In a driverless carrier, a code camera looks down at the floor through an open shaft, and a greased ring gear runs round that shaft; this part keeps grease and dust from passing between the two. Heights count from the steel floor plate, which has a 306 mm hole on the shaft's axis. A removable lid with a 300 mm hole lies 60 mm up and rests on seats of its own. The gear hangs from the lid down to 31 mm, with a bore of 365 mm. A grease nipple points inward from that bore, 134° clockwise from the x axis as seen from above, 47.5 mm up, its tip 172.5 mm from the axis, and a fitter must reach it from inside the shaft. The part bears no load. 150 are needed a year.

The job is a plain round wall between shaft and gear, so I saw it from S235 tube, rolled and seam-welded to 320 mm outside with a 3 mm wall, and weld it to the floor plate. Its 314 mm bore stays outside both holes, so it never enters the camera's view. Outside, it keeps 12.5 mm from the nipple's tip.

It is 58 mm high. The 2 mm left under the lid make sure that the lid rests on its own seats and not on this weldment. The lid also reaches 7 mm further in than the wall, so dirt falling from above has no straight way in. As drawn, though, the slit stands open all round, about 2,000 mm² in all, and grease and dust can pass through it until the lid carries a seal. So I ask the lid's designer for a strip of soft nitrile foam, 10 mm wide and 4 mm thick, glued under the lid from the line of the wall's bore outward. The wall squeezes it to 2 mm, and the lid still rests on its own seats.

One 24 mm port, drilled in line with the nipple, lets the grease gun through. Its centre is 43 mm up, 4.5 mm below the nipple. Level with the nipple, the port would break through the top edge; here 3 mm of rim remains. Left open, the port would give grease and dust another 450 mm², so I close it with a push-in rubber plug for a 24 mm hole in a 3 mm wall, pulled out only for greasing. A head up to 32 mm across and 3 mm thick stays under the lid and out of the camera's view; behind the wall the plug may stand out by up to 8 mm, which leaves 4.5 mm to the nipple's tip.

CAD program (CadQuery, mm):

```python
"""Gear guard. Closes the ring gear's chamber against the camera's shaft. Through its port a grease gun reaches the gear's nipple from inside the shaft. A rubber plug closes the port between greasings. The slit over the rim stays open until the lid gets its foam strip."""

import cadquery as cq

GUARD_D, GUARD_WALL, GUARD_H, GUARD_PORT, GUARD_PORT_H = 320, 3, 58, 24, 43
GREASE_ANGLE = 134

port = (
    cq.Workplane("YZ", origin=(GUARD_D / 2, 0, GUARD_PORT_H))
    .circle(GUARD_PORT / 2)
    .extrude(2 * GUARD_WALL, both=True)
    .rotate((0, 0, 0), (0, 0, 1), -GREASE_ANGLE)
)

guard = (
    cq.Workplane("XY")
    .circle(GUARD_D / 2)
    .circle(GUARD_D / 2 - GUARD_WALL)
    .extrude(GUARD_H)
    .cut(port)
)

result = guard
```
